A carriage slides at up to 500 mm/s between anodised aluminium walls, with greased ball rows low on its sides and card dust and chips falling from above. Along each side, 9 mm above the balls, it has a slot 2 mm high, 2.5 mm deep and 92 mm long, and the wall stands 1.8 mm from the slot's mouth. Design the wiper that closes this gap and holds grease below it, for 1,200 pieces a year.

One constant section does the whole job, so I extrude it in NBR, which stands grease, and cut it to 92. A foot 2 high and 2.5 deep fills the slot and is bonded there.

From the foot a lip leans up and outward at 45°. It reaches 2.2 beyond the carriage's side where the gap is 1.8, so the wall bends it back by 0.4. That is light contact, to keep drag low; the drag itself must be measured.

The lip is about 0.8 thick, so it bends before the foot is pulled. Because it leans upward, chips that fall on its upper face slide back toward the carriage, away from the contact line. Its end is cut square and slopes the other way, so chips that land on the outermost 0.55 gather at the contact line; look for wear there when the drag is measured.

CAD program (CadQuery, mm):

```python
"""Lip seal. Wipes the base wall above the loaded row"""

import cadquery as cq

ROOM_Y = 22
SLIDER_L = 92
FACE_X = SLIDER_L / 2
BODY_Y = 20.2
SEAL_H = 2
SEAL_DEPTH = 2.5
LIP_REACH, LIP_ROOT = ROOM_Y - BODY_Y + 0.4, 1.1  # it leans 45 degrees, and the wall bends it back by 0.4
LIP_OUTLINE = [(0, -SEAL_H / 2), (SEAL_DEPTH, -SEAL_H / 2), (SEAL_DEPTH, SEAL_H / 2 - LIP_ROOT - 0.3), (SEAL_DEPTH + LIP_REACH, SEAL_H / 2 - LIP_ROOT - 0.3 + LIP_REACH),
               (SEAL_DEPTH + LIP_REACH - LIP_ROOT / 2, SEAL_H / 2 - LIP_ROOT / 2 - 0.3 + LIP_REACH), (SEAL_DEPTH + 0.3, SEAL_H / 2), (0, SEAL_H / 2)]

seal = cq.Workplane("YZ").polyline(LIP_OUTLINE).close().extrude(FACE_X, both=True)

result = seal
```
